- Closes a small electronics box and shows a therapist where two range dials are set.
- Datum: centre of the box's open rim.
- Rim: 45 × 80 mm outside, corners 2 mm, walls 2.5 mm. Posts fill the inside corners, 7.5 mm in from each outer face, with pilot holes for 2.9 mm tapping screws at (±18, ±35.5).
- Inside the +X wall, at y = −6.5, the flange of a rubber cable grommet reaches up to 1.3 mm below the rim.
- Dials: 6 mm in diameter, at (−11.5, 12) for the open end of the finger movement and (−11.5, −8) for the closed end, standing 8.1 mm above the rim. Fingers turn them.
- Each dial turns 270° for 90° of finger movement; 15° steps should be readable. The pointer on its end sweeps evenly to both sides of +Y, so the 90° it never reaches lie toward −Y.
- Handled and wiped often; no load beyond a hand's touch.
- Opened for repairs. 120 yearly.

The scale is what makes this more than a cover. Six steps of 15° spread over 270° put a mark every 45° of dial, seven in all. I sink them 0.5 mm into the face, so wiping can't remove them. They run from 5 to 8 mm radius, which keeps the two scales apart on dials 20 mm apart.

The scales are alike, and a therapist who mixes them up limits the wrong end of the movement and may let the fingers be driven too far. So OPEN is sunk to the right of the upper scale and CLOSE to the right of the lower one, in bold letters 4 mm high and 0.5 mm deep.

The lid is 2 mm thick, so about 6 mm of each dial stands out for the fingers. The dial holes are 7 mm, with half a millimetre all round for the position of the board inside.

A lip 1.2 mm deep follows the opening and steps round the corner posts with 0.3 mm of play. It locates the lid before the four screws go in through 3.4 mm holes. Printed in PA12 by powder sintering, lip, holes, scales and names come out in one piece without a tool.

The part in FreeCAD (millimetres):

```python
"""Box lid."""

import FreeCAD as App
import Part
from FreeCAD import Vector

M3_CLEAR = 3.4
BOX_W = 45
BOX_R = 2
BOX_H, BOX_WALL, LID_T, LID_LIP, LID_SCREW_INSET = 80, 2.5, 2, 1.2, 4.5
BOARD_SHIFT = 2
POTS = {"open angle": (-11.5, 10), "closed angle": (-11.5, -10)}
DIAL_D = 6
DIAL_SWEEP = 270
DIAL_TICKS = 7
LID_SCREWS = [(i * (BOX_W / 2 - LID_SCREW_INSET), k * (BOX_H / 2 - LID_SCREW_INSET)) for i in (-1, 1) for k in (-1, 1)]

# Bold capitals, 2048 units to the em: advance width, then closed outlines.
# A tuple is a line to that point; a list is a smooth curve of control and end points in turn.
EM = 2048
TEXT_LEFT, TEXT_MIDDLE = 102, 745.5
KERNING = {"LO": -73}
GLYPHS = {
    "O": (1741, [
        [[(1229, 1520), (1433, 1314), (1637, 1108), (1637, 745),
          (1637, 383), (1433, 177), (1229, -29), (869, -29),
          (510, -29), (306, 177), (102, 383), (102, 745),
          (102, 1108), (306, 1314), (510, 1520), (869, 1520)]],
        [[(693, 1241), (596, 1111), (499, 981), (499, 745),
          (499, 510), (596, 380), (693, 250), (869, 250),
          (1046, 250), (1143, 380), (1240, 510), (1240, 745),
          (1240, 981), (1143, 1111), (1046, 1241), (869, 1241)]],
    ]),
    "P": (1501, [
        [(188, 1493), (827, 1493),
         [(1112, 1493), (1264.5, 1366.5), (1417, 1240), (1417, 1006),
          (1417, 771), (1264.5, 644.5), (1112, 518), (827, 518)],
         (573, 518), (573, 0), (188, 0)],
        [(573, 1214), (573, 797), (786, 797),
         [(898, 797), (959, 851.5), (1020, 906), (1020, 1006),
          (1020, 1106), (959, 1160), (898, 1214), (786, 1214)]],
    ]),
    "E": (1399, [
        [(188, 1493), (1227, 1493), (1227, 1202), (573, 1202), (573, 924), (1188, 924),
         (1188, 633), (573, 633), (573, 291), (1249, 291), (1249, 0), (188, 0)],
    ]),
    "N": (1714, [
        [(188, 1493), (618, 1493), (1161, 469), (1161, 1493), (1526, 1493),
         (1526, 0), (1096, 0), (553, 1024), (553, 0), (188, 0)],
    ]),
    "C": (1503, [
        [(1372, 82),
         [(1266, 27), (1151, -1), (1036, -29), (911, -29),
          (538, -29), (320, 179.5), (102, 388), (102, 745),
          (102, 1103), (320, 1311.5), (538, 1520), (911, 1520),
          (1036, 1520), (1151, 1492), (1266, 1464), (1372, 1409)],
         (1372, 1100),
         [(1265, 1173), (1161, 1207), (1057, 1241), (942, 1241),
          (736, 1241), (618, 1109), (500, 977), (500, 745),
          (500, 514), (618, 382), (736, 250), (942, 250),
          (1057, 250), (1161, 284), (1265, 318), (1372, 391)]],
    ]),
    "L": (1305, [
        [(188, 1493), (573, 1493), (573, 291), (1249, 291), (1249, 0), (188, 0)],
    ]),
    "S": (1475, [
        [(1227, 1130),
         [(1104, 1185), (987, 1213), (870, 1241), (766, 1241),
          (628, 1241), (562, 1203), (496, 1165), (496, 1085),
          (496, 1025), (540.5, 991.5), (585, 958), (702, 934)],
         (866, 901),
         [(1115, 851), (1220, 749), (1325, 647), (1325, 459),
          (1325, 212), (1178.5, 91.5), (1032, -29), (731, -29),
          (589, -29), (446, -2), (303, 25), (160, 78)],
         (160, 403),
         [(303, 327), (436.5, 288.5), (570, 250), (694, 250),
          (820, 250), (887, 292), (954, 334), (954, 412),
          (954, 482), (908.5, 520), (863, 558), (727, 588)],
         (578, 621),
         [(354, 669), (250.5, 774), (147, 879), (147, 1057),
          (147, 1280), (291, 1400), (435, 1520), (705, 1520),
          (828, 1520), (958, 1501.5), (1088, 1483), (1227, 1446)]],
    ]),
}


def holes(shape, points, d):
    """Through holes, square to the plane."""
    return shape.cut([Part.makeCylinder(d / 2, LID_T + 2, Vector(x, y, -1)) for x, y in points])


def rounded_box(w, h, r, t, x=0, y=0, z=0):
    """Box centred on x, y, with its upright edges rounded."""
    box = Part.makeBox(w, h, t, Vector(x - w / 2, y - h / 2, z))
    upright = [e for e in box.Edges if e.BoundBox.ZLength > t / 2]
    return box.makeFillet(r, upright)


def box_cavity(gap=0):
    w, h = BOX_W - 2 * (BOX_WALL + gap), BOX_H - 2 * (BOX_WALL + gap)
    cavity = Part.makeBox(w, h, LID_LIP, Vector(-w / 2, -h / 2, -LID_LIP))
    side = 2 * (LID_SCREW_INSET + 3 + gap)
    corners = [
        rounded_box(side, side, 3 + gap, LID_LIP + 2, i * BOX_W / 2, k * BOX_H / 2, -LID_LIP - 1)
        for i in (-1, 1) for k in (-1, 1)
    ]
    return cavity.cut(corners)


def smooth_curve(points):
    """One quadratic spline through end points and control points in turn."""
    poles = [points[0]] + points[1::2] + [points[-1]]
    knots = [0.0, 1.0]
    for i in range(2, len(points) - 1, 2):
        ratio = (points[i + 1] - points[i]).Length / (points[i] - points[i - 1]).Length
        knots.append(knots[-1] + (knots[-1] - knots[-2]) * ratio)
    mults = [3] + [1] * (len(knots) - 2) + [3]
    curve = Part.BSplineCurve()
    curve.buildFromPolesMultsKnots(poles, mults, knots, False, 2)
    return curve.toShape()


def text(string, size, x, y, z, height):
    """Solid letters, from x to the right and centred on y."""
    scale = size / EM
    letters = []
    pen = -TEXT_LEFT
    for i, char in enumerate(string):
        advance, outlines = GLYPHS[char]

        def point(p):
            return Vector(x + (pen + p[0]) * scale, y + (p[1] - TEXT_MIDDLE) * scale, z)

        solids = []
        for outline in outlines:
            last = outline[-1]
            start = point(last[-1] if isinstance(last, list) else last)
            edges = []
            for item in outline:
                if isinstance(item, list):
                    points = [start] + [point(p) for p in item]
                    edges.append(smooth_curve(points))
                    start = points[-1]
                else:
                    end = point(item)
                    edges.append(Part.LineSegment(start, end).toShape())
                    start = end
            solids.append(Part.Face(Part.Wire(edges)).extrude(Vector(0, 0, height)))
        letter = solids[0]
        for inside in solids[1:]:
            letter = letter.cut(inside)
        letters.append(letter)
        pen += advance + KERNING.get(string[i:i + 2], 0)
    return letters


dials = [(x, y + BOARD_SHIFT) for x, y in POTS.values()]

lid = rounded_box(BOX_W, BOX_H, BOX_R, LID_T)
lid = lid.makeChamfer(0.6, [e for e in lid.Edges if e.BoundBox.ZMin > LID_T - 0.01])
lid = lid.fuse(box_cavity(0.3).cut(box_cavity(1.8)))
lid = holes(lid, LID_SCREWS, M3_CLEAR)
lid = holes(lid, dials, DIAL_D + 1)

ticks = []
for x, y in dials:
    for i in range(DIAL_TICKS):
        angle = 90 - DIAL_SWEEP / 2 + i * DIAL_SWEEP / (DIAL_TICKS - 1)
        tick = Part.makeBox(3, 0.8, 1, Vector(DIAL_D + 0.5 - 3 / 2, -0.8 / 2, LID_T - 0.5))
        tick.Placement = App.Placement(Vector(x, y, 0), App.Rotation(Vector(0, 0, 1), angle)) * tick.Placement
        ticks.append(tick)
lid = lid.cut(ticks)

# the dials' names, in capitals 4 mm high
names = []
for name, (x, y) in zip(("OPEN", "CLOSE"), dials):
    names += text(name, 5.6, x + 11, y, LID_T - 0.5, 1)
lid = lid.cut(names)

result = lid
Part.show(result)
```
